I need the left main landing leg of a 200 kg drone. In a 2.5 g landing its wheel pushes up with 1,620 N, at a point 600 mm out from the centreline and 94 mm ahead of the leg's root.

The datum is the centreline, on the axis of a cross beam. The beam is a square tube, 30.2 mm wide inside, and ends 130 mm out. The right leg enters it from the other side. Upright M6 bolts cross it at 35 and 85 mm. The skin, about 190 mm out, has a 34 mm hole that the leg must slide through. The wheel's fork has an upright socket of 30.2 mm bore, 600 mm out and 135 mm forward, with its floor 341 mm down and a sideways M6 screw 11 mm above that. A fairing's sleeve needs the last 115 mm straight. Five a year.

Beam and fork both take 30 mm, so a round tube of that size fits each end without any fitting welded on. It is bent from one length of 42CrMo4 with a 2 mm wall, drilled in a jig, then hardened and tempered. Bending comes first, while the steel is soft.

The worst nominal stress is where the leg leaves the beam. 1,620 N x 470 mm on a section modulus of 1,155 mm³ gives 660 MPa, and with the twist from the forward wheel about 670 MPa. Tempered 42CrMo4 yields at around 900 MPa. The same tube in aluminium would not hold.

Two bends of 100 mm radius make the shape. The root stays straight to 213 mm out, so it slides through the skin into the beam. It starts 10 mm from the centreline, clear of the other leg. The lower bend ends 117 mm above the foot, which leaves the fairing's sleeve its straight length.

CAD program (build123d, mm):

```python
"""Left main leg. x runs outward from the centreline, y aft and z up; the cross beam's axis lies at y = 0, z = 707.5."""

import math
from build123d import *

STANCE = 8  # on its wheels the nose is so much up; sizes are in the aircraft's own axes
BEARER_Y = 85
BEARER_Z = 690
NOSE_LEG_X = 604
MAIN_LEG_X = -517
TRACK_HALF = 600
LEG_D = 30
LEG_END = 228
GEAR_BEAM = (35, 2.4)
BEAM_BOLT = 35
MAIN_LEG_Z = BEARER_Z + GEAR_BEAM[0] / 2
MAIN_LEG_SWEEP = 135  # its foot lies so far ahead of its root
MAIN_LEG_LIFT = (NOSE_LEG_X - MAIN_LEG_X - MAIN_LEG_SWEEP) * math.tan(math.radians(STANCE))  # of the main wheels over the nose wheel
MAIN_LEG_SHOULDER, MAIN_LEG_BEND, MAIN_LEG_ROOT, MAIN_LEG_KNEE, LEG_WALL = 240, 100, 10, 412, 2
FORK_SCREW = 239
DOWN = (Align.CENTER, Align.CENTER, Align.MAX)


def tan(degrees):
    return math.tan(math.radians(degrees))


def facing(origin, out, x=None):
    """A place whose z points along out."""
    return Location(Plane(origin, x_dir=x, z_dir=out) if x else Plane(origin, z_dir=out))


CLEARANCE = {3: 3.4, 4: 4.5, 5: 5.5, 6: 6.6, 8: 9, 10: 11}


def holes(places, diameter, depth, above=0.0):
    with Locations(*[place * Pos(0, 0, above) for place in places]):
        Cylinder(diameter / 2, depth + above, align=DOWN, mode=Mode.SUBTRACT)


def bent_line(corners, radius):
    """Straights and bends along corners in space."""
    edges, last = [], corners[0]
    for before, corner, after in zip(corners, corners[1:], corners[2:]):
        run, turn = (corner - before).normalized(), (after - corner).normalized()
        reach = radius * tan(run.get_angle(turn) / 2)
        edges += [Edge.make_line(last, corner - run * reach), Edge.make_tangent_arc(corner - run * reach, run, corner + turn * reach)]
        last = corner + turn * reach
    return [*edges, Edge.make_line(last, corners[-1])]


def main_leg_path():
    """Corners of the right leg's centre line: outward from the middle of the aircraft, forward, and height."""
    return [*(Vector(x, 0, MAIN_LEG_Z) for x in (MAIN_LEG_ROOT, MAIN_LEG_SHOULDER)), *(Vector(TRACK_HALF, MAIN_LEG_SWEEP, z + MAIN_LEG_LIFT) for z in (MAIN_LEG_KNEE, LEG_END))]


def make_right_main_leg():
    with BuildPart() as leg:
        with BuildLine():
            add(bent_line(main_leg_path(), MAIN_LEG_BEND))
        with BuildSketch(Plane(main_leg_path()[0], z_dir=(1, 0, 0))):
            Circle(LEG_D / 2)
            Circle(LEG_D / 2 - LEG_WALL, mode=Mode.SUBTRACT)
        sweep()
        holes([Pos(x, 0, MAIN_LEG_Z + LEG_D) for x in (BEAM_BOLT, BEARER_Y)], CLEARANCE[6], 2 * LEG_D)
        holes([facing((TRACK_HALF + LEG_D, MAIN_LEG_SWEEP, FORK_SCREW + MAIN_LEG_LIFT), (1, 0, 0))], CLEARANCE[6], 2 * LEG_D)
    return leg.part


piece = make_right_main_leg()
plane = Plane.XZ

with BuildPart() as part:
    add(piece)
    mirror(about=plane, mode=Mode.REPLACE)

result = part.part
```
